Fitters change welding torch necks often, with gloves on and the torch still warm. This nut holds the neck in its socket. It must stay electrically dead, though the neck inside it is live.

From the socket's front face, forward positive: a glass-epoxy nose with an M27 × 1.5 outside thread runs from −16 to 0, behind which a rubber boot begins. The neck's live collar, 22 mm across, stands from 0 to +5. An insulating washer, 25 across and 3 thick, lies on it up to +8, and the nut presses on that. The neck's sleeve, 17 mm across, passes out through the middle.

About 1 kN of clamping is enough. Spatter falls on it. 1,200 a year.

The nut is turned from C360 brass: it cuts fast, takes a clean thread and doesn't rust onto its seat.

The M27 × 1.5 thread is 14 mm long, of which nearly 12 engage the nose; a long thread suits glass epoxy, which is weaker than metal. The nut starts 4 mm ahead of the boot, so it can't bind there.

Past the thread the bore stays at 25.5 mm. The washer fits inside it, and the live collar keeps 1.75 mm of air all round. The shoulder then closes to 17.8 mm, which clears the sleeve by 0.4 mm. It presses on the washer, which the collar backs only out to 22 mm, so π/4 × (22² − 17.8²) = 131 mm² carries the load, about 8 MPa at 1 kN.

Outside it is 35 mm across, with two flats at 32 mm for a spanner, and the front is coned down to 28 mm.

CAD program (CadQuery, mm):

```python
"""Neck nut. z points forward, and the socket's front face lies at z = 332."""

import cadquery as cq

PITCH = 1.5

BOOT_END = 316
NUT_END = 344
SLEEVE_D = 17
NUT_D = 27
NUT_SHOULDER = 340

NUT_START, NUT_THREAD, NUT_HOLE = BOOT_END + 4, 14, SLEEVE_D + 0.8
TAP_DRILL = round(NUT_D - PITCH + 0.01, 1)

# Outside and inside of the turned piece as (diameter, z), with z rising
outside = [(33, NUT_START), (35, NUT_START + 1), (35, NUT_END - 5), (28, NUT_END)]
inside = [
    (NUT_D, NUT_START),
    (NUT_D, NUT_START + NUT_THREAD),
    (TAP_DRILL, NUT_START + NUT_THREAD),
    (TAP_DRILL, NUT_SHOULDER),
    (NUT_HOLE, NUT_SHOULDER),
    (NUT_HOLE, NUT_END),
]

blank = (
    cq.Workplane("XZ")
    .polyline([(d / 2, z) for d, z in outside + inside[::-1]])
    .close()
    .revolve(360, (0, 0, 0), (0, 1, 0))
)

# Spanner flats, 32 across
spanner_flats = (
    cq.Workplane("XY", origin=(0, 0, NUT_END - 13))
    .pushPoints([(-17, 0), (17, 0)])
    .box(2, 30, 44)
)

result = blank.cut(spanner_flats)
```
